Each side of a small fighting robot has two driven wheels, one above the other. A gear between the motor and the wheels drives both of them. Design that gear.

- Datum: the motor's axis. The wheel axes lie 22 mm ahead of it, 20.5 mm above and below.
- Each wheel carries a plastic herringbone gear: module 1.75, 17 teeth, 35° helix, 20° pressure angle, 9 mm wide. The wheels turn at motor-shaft speed.
- The gear sits on a metal hub with an 8 mm knurl, 8.2 mm long, pressed in from the outer side up to a 12 mm collar.
- Peak torque: 0.22 N m, in both directions, at up to 1,700 rpm. Landings jolt the axes.
- Dust and grit get in, and nobody oils it.
- Six a year.

Equal speed means 17 teeth of module 1.75, with the helix in the opposite hand to the wheels'. Six herringbone gears a year do not pay for special cutting, so I print them in PA12, axis upright. Nylon also runs dry.

The tooth force is 0.22 / 0.0149 = 15 N. Over 8.2 mm of width that bends the tooth root with 15 / (8.2 × 1.75 × 0.3) = 3.5 MPa, a small part of what nylon bears, which leaves a reserve for jolts.

Printed teeth need room. Each tooth is 0.15 mm thinner than theory, and the axes stand 30.07 mm apart against a pitch diameter of 29.75 mm. The width matches the knurl and is 0.8 mm less than the wheel gears'.

The bore is reamed to 7.92 mm, 0.08 mm under the knurl, so that the hub bites. A 0.5 mm cone on the outer side leads it in.

The part in FreeCAD (millimetres):

```python
"""Pinion."""

from math import acos, cos, degrees, pi, radians, sin, tan
import FreeCAD as App
import Part
from FreeCAD import Vector


def polar(radius, angle, z):
    return Vector(radius * cos(radians(angle)), radius * sin(radians(angle)), z)


MODULE = 1.75
TEETH = 17
HELIX = 35
BACKLASH = 0.15
PINION_W = 8.2
PINION_BORE = 7.92


def herringbone(width, hand):
    """Involute teeth of 20 degrees, from z = 0 to width; a tooth's apex points along +X."""
    pitch_r = MODULE * TEETH / 2
    base, root, tip = pitch_r * cos(radians(20)), pitch_r - 1.25 * MODULE, pitch_r + MODULE
    middle = Vector(0, 0, width / 2)

    def half(r):
        pressure = acos(base / max(r, base))
        return degrees((pi * MODULE / 2 - BACKLASH) / 2 / pitch_r + tan(radians(20)) - radians(20) - tan(pressure) + pressure)

    teeth = []
    for at in (k * 360 / TEETH for k in range(TEETH)):
        right = [polar(r, at - half(r), width / 2) for r in (root, base, pitch_r, tip)]
        left = [polar(r, at + half(r), width / 2) for r in (tip, pitch_r, base, root)]
        teeth += [
            Part.makeLine(right[0], right[1]),
            Part.Arc(*right[1:]).toShape(),
            Part.makeLine(right[3], left[0]),
            Part.Arc(*left[:3]).toShape(),
            Part.makeLine(left[2], left[3]),
            Part.makeLine(left[3], polar(root, at + 360 / TEETH - half(root), width / 2)),
        ]

    # A straight spine carries the teeth up, and the helix turns them
    spine = Part.Wire([Part.makeLine(middle, Vector(0, 0, width))])
    helix = Part.makeHelix(2 * pi * pitch_r / tan(radians(HELIX)), width / 2, pitch_r, 0, hand < 0)
    helix.translate(middle)
    sweep = Part.BRepOffsetAPI.MakePipeShell(spine)
    sweep.setAuxiliarySpine(helix, True, False)
    sweep.add(Part.Wire(teeth))
    sweep.build()
    sweep.makeSolid()
    upper = sweep.shape()
    return upper.fuse(upper.mirror(middle, Vector(0, 0, 1)))


gear = herringbone(PINION_W, -1)
pinion = gear.cut(Part.makeCylinder(PINION_BORE / 2, PINION_W))
pinion = pinion.cut(Part.makeCone(PINION_BORE / 2, PINION_BORE / 2 + 0.5, 0.5, Vector(0, 0, PINION_W - 0.5)))

result = pinion
Part.show(result)
```
